This piece carries a servo encoder's glass disc and a small ring magnet on the end of the motor shaft. z = 0 is the hub's mouth, with +z away from the motor.

- Shaft end: 1:10 taper, 10 mm across at z 0, ending at z 7, with an M4 thread in its centre. A keyway 2.05 wide, from z 2 to the end, has its floor 3.6 mm from the axis and marks the motor's poles.
- Disc: 40 x 16 x 1, underside at z 12. It is shifted up to 0.2 mm sideways to centre its tracks, then glued.
- Magnet: 13 x 8.5 x 1.5, top at z 14, read by sensors above.
- A fixed deck with a 25 mm opening is lowered over the fitted hub. A lamp tower comes within 13.2 mm of the axis, up to z 10.5.
- Circuit board from z 16.
- Acceleration: 45,000 rad/s².
- 30,000 a year.

The disc must sit without play, so the hub has the shaft's taper as its bore and a central M4 screw draws it tight. At 1 N m the screw pulls about 1250 N, and the taper then grips with several newton metres; spinning up disc and hub needs less than 0.1.

It is turned from 6061 bar. Aluminium is light, and it does not short-circuit the magnet as steel would.

The bore is 7.5 mm deep, which leaves 0.5 mm beyond the shaft's end for drawing up. A 2 mm floor carries the screw's head, which sits in an 8 mm recess inside the magnet's ring. A radial 2 mm hole at z 4 takes a pin that runs in the keyway and sets the angle.

The 24 mm flange gives the disc a glued seat 4 mm wide, passes the 25 mm opening and clears the lamp tower by 1.2. The pilot above it is 15.6 mm, so the disc can shift 0.2 mm each way.

The part in CadQuery (millimetres):

```python
"""Disc hub. The central screw draws it onto the shaft's taper, without play; its pin runs in the taper's keyway and clocks it to the poles."""

import cadquery as cq

STUB_D = 10
STUB_TAPER = 10
STUB_Z = 107.5
STUB_END = 115.5
DOWEL_D = 2
M4_CLEAR = 4.5
HUB_Z = STUB_Z + 1
HUB_D, HUB_FLANGE_D, HUB_DRAW, HUB_FLOOR, HUB_SINK, HUB_H = 20, 24, 0.5, 2, 8, 14
HUB_PIN_Z = 4
DISC_BORE = 16
DISC_Z = 12
DISC_SHIFT = 0.2
TURN_MAGNET, GLUE = (13, 8.5, 1.5), 0.05


def taper_r(z):
    """Radius of the encoder's taper, z behind the hub's mouth."""
    return (STUB_D - z / STUB_TAPER) / 2


HUB_DEPTH = STUB_END + HUB_DRAW - HUB_Z
DISC_PILOT = DISC_BORE / 2 - DISC_SHIFT
HUB_OUTSIDE = [(HUB_D / 2 - 0.3, 0), (HUB_D / 2, 0.3), (HUB_D / 2, DISC_Z - 2), (HUB_FLANGE_D / 2, DISC_Z - 2), (HUB_FLANGE_D / 2, DISC_Z),
               (DISC_PILOT, DISC_Z), (DISC_PILOT, HUB_H - 0.3), (DISC_PILOT - 0.3, HUB_H)]
HUB_RECESS = [(TURN_MAGNET[0] / 2 + GLUE + 0.3, HUB_H), (TURN_MAGNET[0] / 2 + GLUE, HUB_H - 0.3), (TURN_MAGNET[0] / 2 + GLUE, HUB_H - TURN_MAGNET[2]),
              (HUB_SINK / 2, HUB_H - TURN_MAGNET[2]), (HUB_SINK / 2, HUB_DEPTH + HUB_FLOOR), (M4_CLEAR / 2, HUB_DEPTH + HUB_FLOOR)]
HUB_SEAT = [(M4_CLEAR / 2, HUB_DEPTH), (taper_r(HUB_DEPTH), HUB_DEPTH), (taper_r(0.3), 0.3), (taper_r(0.3) + 0.3, 0)]

hub = (
    cq.Workplane("XZ")
    .polyline(HUB_OUTSIDE + HUB_RECESS + HUB_SEAT)
    .close()
    .revolve(360, (0, 0, 0), (0, 1, 0))
)
pin_hole = (
    cq.Workplane("XZ", origin=(0, HUB_D / 2, HUB_PIN_Z))
    .circle(DOWEL_D / 2)
    .extrude(HUB_D / 2)
)

result = hub.cut(pin_hole)
```
